- Floor under a drone's battery and two speed controllers; the battery must shift a little to balance the aircraft.
- Datum: x aft, y from the centreline. The underside lies at z -20.
- Battery: 140 × 75 × 45 mm, 0.96 kg, centred at x 118, y 0. Two 20 mm wide straps at x 96 and 160 pass under the tray.
- Controllers: 64 × 25 mm, centred at x 150, y ±57.
- Sides: keels with inner faces at y ±73.5.
- Supports below: a cross plate at x 68 and a beam at x 182.
- Aft: a 3 mm frame at x 225 with an opening 132 mm wide, its sill at z -20.
- An 8 mm air-data mast passes at (104, 57).
- Worst load: an 8 g landing, 75 N from the battery.
- Annual quantity: 60.

A flat floor with slots is a laser job, and 3 mm plywood is stiff, light and easy to bond to the keels. The weakest section under the battery is near x 103, where windows, strap slots and the mast's hole leave about 65 mm of width. The battery's 75 N over 140 mm bends it there, between supports 114 mm apart, with 0.536 × 35 × 79 / 2 = 741 N mm. The stress is about 8 MPa even without help from the keels.

The strap slots are 40 mm long for 20 mm straps, so the straps can follow the battery 10 mm either way. They lie just outside its 75 mm width, so the straps pull straight down.

Three windows, 32 × 50 mm, lighten the floor under the battery, and one of 20 × 100 opens it behind. A further window lies beside the battery on the port side only, since the mast's 8.2 mm hole takes that place to starboard.

A 110 mm tongue enters the aft frame's opening and sets the tray's height there while the glue sets.

CAD program (CadQuery, mm):

```python
"""Battery tray. Its underside is drawn at z 0, and lies at z -20 in the aircraft."""

import cadquery as cq

PLY = 3
SLOT_PLAY = 0.2
KEEL_Y = 75
FRONT_FRAME_X = 225
TRAY_X = 46
TRAY_TONGUE = 110
PITOT_AT = (104, 57)
PITOT_D = 8
BATTERY_SIZE = (140, 75, 45)
STRAP_X = (96, 160)
STRAP_W = 20
STRAP_THICK = 1.2


def window(points, length, width):
    return cq.Workplane("XY").pushPoints(points).rect(length, width).extrude(PLY).edges("|Z").fillet(6)


y, end = KEEL_Y - PLY / 2 - 0.1, FRONT_FRAME_X - PLY / 2 - 0.1
strap_y = BATTERY_SIZE[1] / 2 + STRAP_THICK / 2

result = (
    cq.Workplane("XY")
    .moveTo(TRAY_X, 0)
    .box(end - TRAY_X, 2 * y, PLY, centered=(False, True, False))
    .moveTo(end, 0)
    .box(PLY, TRAY_TONGUE, PLY, centered=(False, True, False))
    .pushPoints([(x, s * strap_y) for x in STRAP_X for s in (-1, 1)])  # long, so that the pack can be moved for balance
    .slot2D(STRAP_W + 20, PLY)
    .cutThruAll()
    .cut(window([(x, 0) for x in (90, 130, 170)], 32, 50))
    .cut(window([(204, 0)], 20, 100))
    .cut(window([(88, -57)], 40, 20))
    .pushPoints([PITOT_AT])
    .circle((PITOT_D + SLOT_PLAY) / 2)
    .cutThruAll()
)
```
